A 13 litre tank of dilute hydrogen peroxide needs one opening that lets air in and out and leads any overfill away from the electrics below. Take the tank's top face as datum. A sealing grommet for a 12 mm pipe sits in it, 77 mm from the tank's axis. The tank is 122 mm in radius and 302 mm high. A drain pipe of 16 mm bore stands 137 mm from the axis on the same bearing, with its mouth level with the tank's underside. A shelf lies 65 mm above the datum. The filler's mouth is 106 mm above it. One per robot makes 600 a year.

Air and overfill can share one pipe if it leaves through the tank's top and comes down outside. In 316 stainless tube, 12 mm with a 1 mm wall, it resists the liquid and holds its shape with no bracket.

The two axes are 60 mm apart, so a single half-turn of 30 mm radius joins them, 2.5 times the diameter. The crown of the bend reaches 54 mm above the tank, 11 mm under the shelf. It also lies well below the filler's mouth, so overfill goes down the pipe before it can run out there.

The inlet dips 8 mm below the tank's top face. The long leg passes 9 mm clear of the tank's side and ends 8 mm inside the drain pipe. A gap of 2 mm all round remains there for air and for drips from outside.

The part in build123d (millimetres):

```python
"""Vent pipe. The tank's only vent, and its overflow: it ends inside the downpipe."""

from build123d import *

TANK_H = 302
SPILL_D = 12
SPILL_WALL = 1
SPILL_BEND = 30
SPILL_RISE = 18
SPILL_DIP = 8

with BuildPart() as part:
    with BuildLine(Plane.YZ) as path:
        Line((0, -SPILL_DIP), (0, SPILL_RISE))
        CenterArc((-SPILL_BEND, SPILL_RISE), SPILL_BEND, 0, 180)
        Line((-2 * SPILL_BEND, SPILL_RISE), (-2 * SPILL_BEND, -TANK_H - SPILL_DIP))
    with BuildSketch(Plane.XY.offset(-SPILL_DIP)):
        Circle(SPILL_D / 2)
        Circle(SPILL_D / 2 - SPILL_WALL, mode=Mode.SUBTRACT)
    sweep(path=path.wire())

result = part.part
```
